- Joins a steel rotor shaft to a plastic propeller that users replace with a small screwdriver.
- Datum: top of the spacer tube on which the adapter stands, z up.
- Shaft: 1.8 mm, knurled, square end at z 5.6. The adapter is pressed on by hand, without a gauge, and must not come off with the propeller.
- Spacer tube: 4 mm outside, 2.1 mm bore.
- Propeller: held from above by one 1.4 x 5 mm screw through 1 mm of its hub. The hub is about 5.5 mm across and 14.3 high, and will be hollowed to suit.
- Loads: torque 6.8 mNm, lift 0.5 N, 7 N sideways on the hub's top in a crash.
- For 300,000 craft with four rotors each: 1,200,000 a year.

The propeller must come off often and the adapter never. So the shaft gets a press fit and the propeller a loose socket with a screw. Acetal is tough enough to stretch over a knurl and to take a thread-forming screw.

The stem is 11.6 mm tall and tapers from 3.7 mm at its foot to 3.5 mm at its top, so the propeller slides on easily. Its socket is to be 0.06 mm wider all round, so the taper never grips; the screw clamps the hub onto the stem's top, and that keeps it from wobbling. A flat on one side of the top 4.5 mm carries the torque. At its edge the force is about 6.8 / 1.1 = 6 N.

The shaft's bore is 1.76 mm wide and 5.6 mm deep, and blind. The shaft meets its end just as the foot reaches the spacer's level, so the press sets itself. From the top, a 1.1 mm pilot goes 4.6 mm down for the screw's 4 mm of thread. The 1.4 mm of solid plastic between the two holes keeps screw and shaft apart.

Above the shaft's end, a crash bends the stem with 7 x 8.7 = 61 N·mm, about 14 MPa, well within acetal's strength.

The model, in FreeCAD:

```python
"""Propeller adapter."""

import math
import FreeCAD as App
import Part
from FreeCAD import Vector

SCREW_SHORT = 5
PILOT_D = 1.1
CARRIER_Z = 70.2
CARRIER_H = 14.2
GEAR_Z = 67.3
GEAR_FLOOR = 0.7
SHAFT_L = 27
TIP_D = 1.8
PRESS = 0.04
SHAFT_Z = GEAR_Z + GEAR_FLOOR
SPACER_Z = CARRIER_Z + CARRIER_H
SPACER_L = 5
ADAPTER_Z, STEM_D, STEM_H, STEM_FLAT, FLAT_H = SPACER_Z + SPACER_L, 3.7, 11.6, 1.35, 4.5
ADAPTER_BORE = SHAFT_Z + SHAFT_L - ADAPTER_Z  # gear and adapter seat on the shaft's ends, which sets the end play


def lean(height, degrees):
    return abs(height) * math.tan(math.radians(degrees))


def stud(d, start, end, draft):
    """A round boss or hole from one height to another, d across at the end and wider by its draft at the start."""
    ends = sorted([(start, d / 2 + lean(end - start, draft)), (end, d / 2)])
    base = Vector(0, 0, ends[0][0])
    if draft:
        return Part.makeCone(ends[0][1], ends[1][1], abs(end - start), base)
    return Part.makeCylinder(d / 2, abs(end - start), base)


def pad(xs, ys, start, end, draft):
    """A rectangular pad, rib or pocket, of these sizes at the end and wider by its draft at the start."""
    outlines = []
    for z, more in ((start, lean(end - start, draft)), (end, 0)):
        x0, x1 = min(xs) - more, max(xs) + more
        y0, y1 = min(ys) - more, max(ys) + more
        outlines.append(Part.makePolygon([
            Vector(x0, y0, z), Vector(x1, y0, z), Vector(x1, y1, z), Vector(x0, y1, z), Vector(x0, y0, z),
        ]))
    return Part.makeLoft(outlines, True, True)


def about(middle, width):
    return middle - width / 2, middle + width / 2


def stem(grow):
    """The adapter's outside, with the flat that drives the propeller."""
    plug = stud(STEM_D - 0.22 + 2 * grow, 0, STEM_H, draft=0.6)
    return plug.cut(pad((STEM_FLAT + grow, STEM_D), about(0, STEM_D + 1), STEM_H + 1, STEM_H - FLAT_H + 3 * grow, draft=0.6))


adapter = stem(0)
top_edges = [e for e in adapter.Edges if e.CenterOfMass.z > STEM_H - 0.01]
adapter = adapter.makeChamfer(0.25, top_edges)
adapter = adapter.cut(stud(TIP_D - PRESS, 0, ADAPTER_BORE, draft=0))
adapter = adapter.cut(stud(TIP_D - PRESS, 0, 0.3, draft=35))
adapter = adapter.cut(stud(PILOT_D, STEM_H, STEM_H - SCREW_SHORT + 0.4, draft=0))

result = adapter
Part.show(result)
```
